Two belt drives in a robot's forearm each need a mount that carries the motor and lets it slide to tension the belt. One part serves both, so 800 a year.

Take the motor's axis as the centre, x along the belt, and heights from the forearm's ledges.

- Ledges: four M4 threads at x ±39, y ±24 mm, at the bottom of a pocket 97 × 66 mm with 6.5 mm corners.
- Motor: 1.2 kg, its face level with the ledges. It has a 50 mm pilot, 3 high, and four holes for M5 on a 70 mm circle at 45°. The screws come from the motor's side and reach 5 mm past its face. There is no room for nuts.
- The forearm's outer face is at 11 mm. Plate and screw heads must stay below it.
- A pulley 36 mm across sits on the shaft above the mount.

The motor must slide at least 1.5 mm either way. In an emergency stop the belt pulls with about 200 N along x. The space is closed and dry.

A flat plate is enough: mild steel, 6.35 mm thick, laser-cut, tapped and zinc plated. The thickness comes from the motor screws. With no room for nuts the plate itself is tapped M5, and the screws' full 5 mm lies in thread. With M4 heads on top it stands 10.35 mm high, under the 11 allowed.

The plate is 92 × 64 mm. That leaves 2.5 mm at each end of the pocket for sliding and 1 mm at each side, so the plate stays nearly square to the belt.

Four slots, 7.8 × 4.8 mm, lie along x. An M4 screw moves 1.9 mm either way in them, more than the 1.5 asked. Friction holds the setting: at a modest 2 kN a screw, 4 × 2,000 × 0.15 = 1,200 N against the belt's 200.

The central hole is 50.3 mm. It centres the motor on its pilot and lets the pulley through. Both drives use the same plate because it is symmetrical.

The model, in OpenSCAD:

```openscad
// Wrist motor plate.

$fn = 96;

eps = 0.01;

// An AC servo motor to its frame's standard flange
motor_pitch_circle = 70;
motor_screw = 5;
motor_pilot = 50;

motor_plate = 6.35;
wrist_plate = [92, 64];
wrist_plate_spots = corners(39, 24);

corner_r = 5;
slot_long = 7.8;
slot_wide = 4.8;

function corners(u, v) = [[u, v], [-u, v], [-u, -v], [u, -v]];

module slot_overall(long, wide) {
    hull()
        for (side = [-1, 1])
            translate([side * (long - wide) / 2, 0])
                circle(d = wide);
}

// Carries a 60 mm motor; the slots let it slide along x to tension the belt.
module motor_plate(size, spots) {
    difference() {
        linear_extrude(motor_plate)
            offset(r = corner_r)
                square([size[0] - 2 * corner_r, size[1] - 2 * corner_r], center = true);

        translate([0, 0, -eps])
            linear_extrude(motor_plate + 2 * eps) {
                circle(d = motor_pilot + 0.3);

                for (k = [0:3])
                    rotate(45 + 90 * k)
                        translate([motor_pitch_circle / 2, 0])
                            circle(d = motor_screw);

                for (spot = spots)
                    translate(spot)
                        slot_overall(slot_long, slot_wide);
            }
    }
}

motor_plate(wrist_plate, wrist_plate_spots);
```
